Between a model aeroplane's motor and its propeller sits a slit collet on the shaft. We need the piece that squeezes this collet shut and at the same time drives the propeller's hub.

Distances are from the motor's end face, in mm. The collet's cone is 9.6 across at 2 and 8 across at 11. An 8 mm shank follows to 17.5, then an M6 stud. The hub slides on the stud. It is nylon, 18 across, with a 6.1 bore, and its face toward the motor has a moulded ring groove from 10.4 to 14.2 across. The hub must never touch the shank's end, and your part must not touch the motor.

A nut behind the hub presses everything toward the motor with 830 N. Torque is 0.5 N m, at up to 12,600 rpm. Outdoor use. Quantity: 3,000 a year.

The cone inside has to match the collet's and run true with the face that carries the hub, so the part is turned from 6061-T6, bored from the cone's side. Black anodising protects it outdoors.

The bore is 8.1 mm and opens to 9.4 mm over 7.4 mm, at the collet's own slope. It seats 3 mm from the motor's face. At 16 mm long, its drive face then stands at 19 mm, 1.5 mm beyond the shank. That is the travel left for tightening before the hub could bottom.

The neck round the cone is 12 mm across. Without any friction, 830 N would spread it with 9,300 N, which is 1,480 N of hoop force over 12 mm² of wall, or about 125 MPa, and some 165 MPa at the thin mouth. The alloy stands that.

At the hub the part flares to 16 mm. A 12 mm face would bear only inside the hub's groove; 16 mm also reaches the rim outside it, which drives at a larger radius.

CAD program (CadQuery, mm):

```python
"""Drive washer. z = 0 is the mouth of its cone, 3 mm from the motor's end face, and +z points to the propeller."""

import cadquery as cq

COLLET_CONE = (9.6, 9)
COLLET_SHANK = 8
DRIVER_D, DRIVER_L, DRIVER_SET = 16, 16, 1
DRIVER_NECK = (12, 10)  # diameter, length
DRIVER_MOUTH = COLLET_CONE[0] - (COLLET_CONE[0] - COLLET_SHANK) * DRIVER_SET / COLLET_CONE[1]
DRIVER_BORE = COLLET_SHANK + 0.1
DRIVER_CONE_L = (DRIVER_MOUTH - DRIVER_BORE) * COLLET_CONE[1] / (COLLET_CONE[0] - COLLET_SHANK)

neck, r = DRIVER_NECK[0] / 2, DRIVER_D / 2
washer = (
    cq.Workplane("XZ")  # its cone draws the collet shut on the shaft
    .polyline([(DRIVER_MOUTH / 2, 0), (neck - 0.3, 0), (neck, 0.3), (neck, DRIVER_NECK[1]), (r, DRIVER_NECK[1] + r - neck), (r, DRIVER_L),
               (DRIVER_BORE / 2, DRIVER_L), (DRIVER_BORE / 2, DRIVER_CONE_L)])
    .close()
    .revolve(360, (0, 0, 0), (0, 1, 0))
)

result = washer
```
